- Joins the closed end of a robot's counterbalance cylinder to a pin on the column.
- Datum: centre of a sealed spherical roller bearing, 50 x 90 x 28, which the eye holds. It has a circlip on one side and needs greasing from outside.
- The cylinder's axis passes through that centre. Its end plate, 100 mm across, stands 62 mm in front and is joined for good.
- A guard strip's foot rests on top, 74 mm above the centre, from 30 mm in front to 20 mm behind, with a 9 mm hole 4 mm behind the centre.
- The column's face lies 32 mm to one side of the bearing's middle, and the pin's 80 mm flange stands 10 mm out from it.
- Pull along the cylinder: 63 kN at work, 95 kN when the relief opens, swinging through about 30°.
- 800 a year.

A pull of 95 kN through a 90 mm bearing suits a thick plate eye. I flame-cut it from 40 mm S355, which welds well to the cylinder's end plate, and finish-bore it after that weld, which runs 17 mm from the seat and would pull it out of round. The 40 mm keep it 2 mm off the pin's flange.

The bearing is pressed with 0.04 mm of interference into an 89.96 mm seat, against a 6 mm shoulder of 82 mm bore. The plate's width also leaves room for the circlip groove on the other side, with 2.85 mm of metal outside it. DIN 472 asks for 5.3 mm where a circlip bears its full load; here the pull is radial, and the circlip only keeps the bearing from creeping out.

Above and below the bore 29 mm of metal remain. At the weaker side, where the guard's M8 thread takes some, about 1,000 mm² carry half the pull: 47 MPa at 95 kN. The front is a flat 112 mm high for the weld round the 100 mm plate. The top stays flat for just the 50 mm of the guard's foot, and the corners beside it are rounded. A drilled M6 port behind leads grease to the bearing.

The part in FreeCAD (millimetres):

```python
"""Pivot eye."""

import math
import FreeCAD as App
import Part
from FreeCAD import Vector

PITCH = {3: 0.5, 4: 0.7, 5: 0.8, 6: 1, 8: 1.25, 10: 1.5, 12: 1.75, 16: 2, 20: 2.5, 24: 3}  # ISO 261 coarse
CORE = {3: 2.5, 4: 3.3, 5: 4.2, 6: 5, 8: 6.8, 10: 8.5, 12: 10.2, 16: 14, 20: 17.5, 24: 21}  # tap drills
POINT = 140  # drill point
LEAD = 0.5  # lead-in chamfer of shafts and seats
HEAVY_PRESS = 0.04  # of pins and rings under a heavy load that swings
X, Y, Z = Vector(1, 0, 0), Vector(0, 1, 0), Vector(0, 0, 1)


def taper(height, angle):
    return abs(height) * math.tan(math.radians(angle))


def outline(points, y):
    """A face through corners (x, z) or (x, z, radius)."""
    spots, ends, edges = [Vector(p[0], y, p[1]) for p in points], [], []
    for k, (p, here) in enumerate(zip(points, spots)):
        if len(p) < 3:
            ends.append((here, None, here))
            continue
        back = (spots[k - 1] - here).normalize()
        on = (spots[(k + 1) % len(spots)] - here).normalize()
        half = back.getAngle(on) / 2
        run = p[2] / math.tan(half)
        middle = here + (back + on).normalize() * (p[2] / math.sin(half) - p[2])
        ends.append((here + back * run, middle, here + on * run))
    for (a, middle, b), (c, _, _) in zip(ends, ends[1:] + ends[:1]):
        if middle is not None:
            edges.append(Part.Arc(a, middle, b).toShape())
        edges.append(Part.LineSegment(b, c).toShape())
    return Part.Face(Part.Wire(edges))


def drill(part, mouth, way, size, depth, thread):
    """Cuts a tapped hole that enters at mouth and runs along way."""
    r = CORE[size] / 2
    part = part.cut(Part.makeCylinder(size / 2, thread, mouth, way))
    part = part.cut(Part.makeCylinder(r, depth, mouth, way))
    return part.cut(Part.makeCone(r, 0, r / math.tan(math.radians(POINT / 2)), mouth + way * depth, way))


BEARING_D, BEARING_WIDTH = 90, 28  # WS22210
CIRCLIP_THICKNESS, CIRCLIP_GROOVE = 3, 93.5  # DIN 472, behind the bearing
CIRCLIP_PLAY = 0.15

EYE_WIDTH = 40
EYE_HALF, EYE_BACK, EYE_CORNER, EYE_SHOULDER = 74, 82, -41, 82
EYE_FLAT = 62
GUARD_GAUGE = 4
GUARD_AT = Vector(4, 0, EYE_HALF)
GUARD_SIZE, GUARD_LENGTH = 8, 20
FITTING_STUD = 8
NIPPLE = Vector(EYE_BACK, 0, 6)
SEAT_D = BEARING_D - HEAVY_PRESS

eye = outline([
    (-EYE_FLAT, -56),
    (EYE_CORNER, -EYE_HALF, 30),
    (EYE_BACK, -EYE_HALF, EYE_HALF),
    (EYE_BACK, EYE_HALF, 62),
    (EYE_CORNER, EYE_HALF, 30),
    (-EYE_FLAT, 56),
], -EYE_WIDTH / 2).extrude(Y * EYE_WIDTH)

# shoulder
eye = eye.cut(Part.makeCylinder(EYE_SHOULDER / 2, EYE_WIDTH + 2, Vector(0, -EYE_WIDTH / 2 - 1, 0), Y))

# bearing seat
eye = eye.cut(Part.makeCylinder(SEAT_D / 2, (EYE_WIDTH + BEARING_WIDTH) / 2 + 1, Vector(0, -BEARING_WIDTH / 2, 0), Y))

# circlip groove
eye = eye.cut(Part.makeCylinder(CIRCLIP_GROOVE / 2, CIRCLIP_THICKNESS + CIRCLIP_PLAY, Vector(0, BEARING_WIDTH / 2, 0), Y))

# cone at the bore's mouth, at 30 degrees
lead = 2 * LEAD
eye = eye.cut(Part.makeCone(SEAT_D / 2, SEAT_D / 2 + taper(lead, 30), lead, Vector(0, EYE_WIDTH / 2 - lead, 0), Y))

# guard bolt
thread = math.ceil(GUARD_LENGTH - GUARD_GAUGE + 1.5 * PITCH[GUARD_SIZE])
eye = drill(eye, GUARD_AT, -Z, GUARD_SIZE, thread + math.ceil(2.5 * PITCH[GUARD_SIZE]), thread)

# grease nipple, through to the bearing seat
eye = drill(eye, NIPPLE, -X, 6, EYE_BACK - SEAT_D / 2 + 2, FITTING_STUD + 2)

result = eye
Part.show(result)
```
